A balance's beam hangs in a frame, and the frame hangs from this pin in a forked arm. The frame is the zero mark, so it has to find plumb by itself in both directions.

Measured from the middle of the fork:
- Fork: tines from 3.5 to 6.5 mm on each side, with 5 mm holes.
- Frame: an eye 6 mm thick with a 5 mm hole, in cast brass, centred in the fork.
- The frame must swing freely about the pin and also rock 3° either way along it.
- A knob with an M4 thread, 7 mm deep, goes on each end. Tightening the knobs must not squeeze the fork.
- Load: 40 N at the middle.
- 300 a year, indoors.

A straight pin would hold the eye square and stop it from rocking. This one is cut back across the fork's gap and rises to a rounded crown in the middle, about 4.95 mm across with a 10 mm radius. The eye touches only there, so it can tilt as well as swing.

The cost is a small contact. The crown will bed slightly into the brass eye, and I accept that for a true zero.

Shoulders of Ø4.95 carry the pin in the tines. They are 13.4 mm apart over a 13 mm fork, so the knobs lock against the pin and leave the fork 0.4 mm of play. Each end has 6 mm of M4 thread with a relief.

Bending is small: 40 N over the 8.6 mm between supports gives about 7 MPa at the crown. Free-cutting steel, turned and blackened, is ample.

The model, in CadQuery:

```python
"""Suspension pin."""

import math

import cadquery as cq

PITCH = {1.6: 0.35, 2: 0.4, 3: 0.5, 4: 0.7, 5: 0.8, 8: 1.25}  # ISO metric coarse
SIDE_PLAY = 0.4  # of the fork between the knobs
NOSE_T = 13
NOSE_SLOT_W = 7
PIN_D, PIN_PLAY, SMALL_M, SMALL_THREAD = 5, 0.05, 4, 6
PIN_L = NOSE_T + SIDE_PLAY  # the knobs lock on the pin's shoulders and leave the fork unsqueezed
CROWN_R, RELIEF_R, RELIEF_L = 10, 2.1, NOSE_SLOT_W + 0.6  # the frame's eye touches only the pin's crown, and so the frame hangs plumb along the pin too


def spigot(d, length):
    """A threaded spigot under z = 0, with its chamfer and relief."""
    p, root = PITCH[d], d / 2 - 0.75 * PITCH[d]
    return [(0, -length), (root, -length), (d / 2, 0.75 * p - length), (d / 2, -2.5 * p), (root, -1.75 * p), (root, 0)]


PIN_END = [*((r, z - PIN_L / 2) for r, z in spigot(SMALL_M, SMALL_THREAD)), *(((PIN_D - PIN_PLAY) / 2, -z / 2) for z in (PIN_L, RELIEF_L + 1)), (RELIEF_R, -RELIEF_L / 2)]

# The crown's arc is tangent to the two cones that would meet at radius 2.54
slope = math.atan2(2.54 - RELIEF_R, RELIEF_L / 2)
crown_top = 2.54 - CROWN_R * (1 / math.cos(slope) - 1)
crown_end_r = crown_top - CROWN_R * (1 - math.cos(slope))
crown_end_z = CROWN_R * math.sin(slope)

result = (
    cq.Workplane("XZ")
    .polyline([*PIN_END, (crown_end_r, -crown_end_z)])
    .threePointArc((crown_top, 0), (crown_end_r, crown_end_z))
    .polyline([(r, -z) for r, z in reversed(PIN_END)], includeCurrent=True)
    .close()
    .revolve(360, (0, 0), (0, 1))
)
```
